Dirty water enters each filter bag of a pool-cleaning robot through an upright chimney. A non-return flap on its mouth must open with the flow and keep the dirt in when the pump stops. Datum: the centre of the mouth; x along it, y toward the hinge side.

- Opening 157 x 17 mm, inside a flat rim of about 160.5 x 20.5 mm.
- Flow 11.5 m³/h, carrying sand and leaves.
- Screw bosses for 2.9 mm screws at x = ±24 and ±72, y = 14.5. A steel strip 160 x 8 mm on the same line clamps the flap.
- Bag cloth at y = -17 and y = 24, and 34 mm above the mouth. A wire stands at x = -86.
- It opens and shuts thousands of times a season in chlorinated water.

Quantity: 4,000 a year.

A hinge pin would seize with sand, so the flap is a plain sheet of rubber that bends along the edge of its clamping strip. EPDM stands up to chlorinated water, and a steel-rule die cuts outline and holes in one stroke.

The sheet measures 164 x 31 mm with 3 mm corners, and lies from y = -12 to y = 19. It covers the opening by more than 3 mm at the free edge and at both ends, and reaches just past the rim. It stays 4 mm from the wire and 5 mm from the cloth.

From the strip's edge at y = 10.5 the free part is 22.5 mm long. Opened by 60° it rises 19.5 mm, well below the cloth above.

At 2 mm thick it lies flat again by its own stiffness. How far it opens at full flow is to be tested. Four 3 mm holes take the screws.

The part in OpenSCAD (millimetres):

```openscad
// Inlet flap.

$fn = 96;

eps = 0.01;

flap_size = [164, 31];
flap_y = 3.5;  // from the inlet's middle
flap_corner = 3;
flap_t = 2;
strip_y = 14.5;
flap_screws = [for (x = [-72, -24, 24, 72]) [x, strip_y]];
flap_hole = 3;

// A round hole along z, d across.
module bore(d, start, end) {
    translate([0, 0, start - eps])
        cylinder(d = d, h = end - start + 2 * eps);
}

// A rectangular pad along z with rounded corners.
module pad(size, corner, root, tip) {
    translate([0, 0, root])
        linear_extrude(tip - root)
            offset(r = corner)
                square([size[0] - 2 * corner, size[1] - 2 * corner], center = true);
}

difference() {
    translate([0, flap_y, 0])
        pad(flap_size, flap_corner, 0, flap_t);
    for (p = flap_screws)
        translate(p)
            bore(flap_hole, 0, flap_t);
}
```
